This is the head of a small mast on a spraying drone. It carries a satellite receiver with a built-in compass, which has to sit level although the mast leans. The datum is the centre of the receiver's underside.

- Receiver: 36 g, 60 mm across, with a flat 48 mm across underneath; held by foam tape. Its lead leaves at the centre.
- Mast: tube 7 mm outside and 5 mm inside, 28 degrees from upright, its axis through the datum. It ends 4 mm short of it and is bonded.
- The lead continues inside the mast.
- Nothing magnetic.
- Load: 5 g of shock, about 2 N, and the pull of a hand that grabs the receiver.
- Rain, sun and spray drift. Yearly need: 100.

A level face on a leaning tube is the whole job, so the angle is built into the piece. The round tube still lets the piece turn, and 10 degrees of turn tip the face by 4.7 degrees. So it is bonded with the drone standing level and a spirit level on the face, and held until the bond is hard. PA12 doesn't disturb the compass, and powder printing forms the tilt at no extra cost.

The top is a disc 36 mm across, inside the receiver's 48 mm flat, with about 1,000 mm² for the foam tape. It is 2 mm thick at the edge and thickens to 5 mm in the middle, where the mast's socket joins it.

The socket is an 11 mm boss tilted 28 degrees. It takes 14 mm of the mast in a 7.3 mm bore, twice the tube's diameter, so the bond resists a sideways pull. The bore ends 4 mm short of the datum and gives the mast a stop.

From there a 5 mm passage runs on to the top face, so the lead goes straight from the receiver into the tube and is never exposed.

CAD program (build123d, mm):

```python
"""Puck seat."""

import math
from build123d import *

MAST_LEAN = 28
MAST_D = 7
MAST_WALL = 1
MAST_WAY = Vector(math.sin(math.radians(MAST_LEAN)), 0, math.cos(math.radians(MAST_LEAN)))


def half_section(points, plane=Plane.XZ):
    """A closed outline to revolve: (radius, z) on XZ, or (x, radius) on XY."""
    with BuildSketch(plane) as sketch:
        with BuildLine():
            Polyline(*points, close=True)
        make_face()
    return sketch.sketch


def rod(at, along, d, length, mode=Mode.ADD):
    with BuildSketch(Plane(origin=at, z_dir=along)) as sketch:
        Circle(d / 2)
    extrude(sketch.sketch, amount=length, mode=mode)


with BuildPart() as part:
    revolve(half_section([(0, 0), (0, -5), (9, -5), (18, -2), (18, 0)]), Axis.Z)
    rod(MAST_WAY * -18, MAST_WAY, 11, 15)
    rod(MAST_WAY * -4, -MAST_WAY, MAST_D + 0.3, 30, Mode.SUBTRACT)
    rod(MAST_WAY * 5, -MAST_WAY, MAST_D - 2 * MAST_WALL, 30, Mode.SUBTRACT)

result = part.part
```
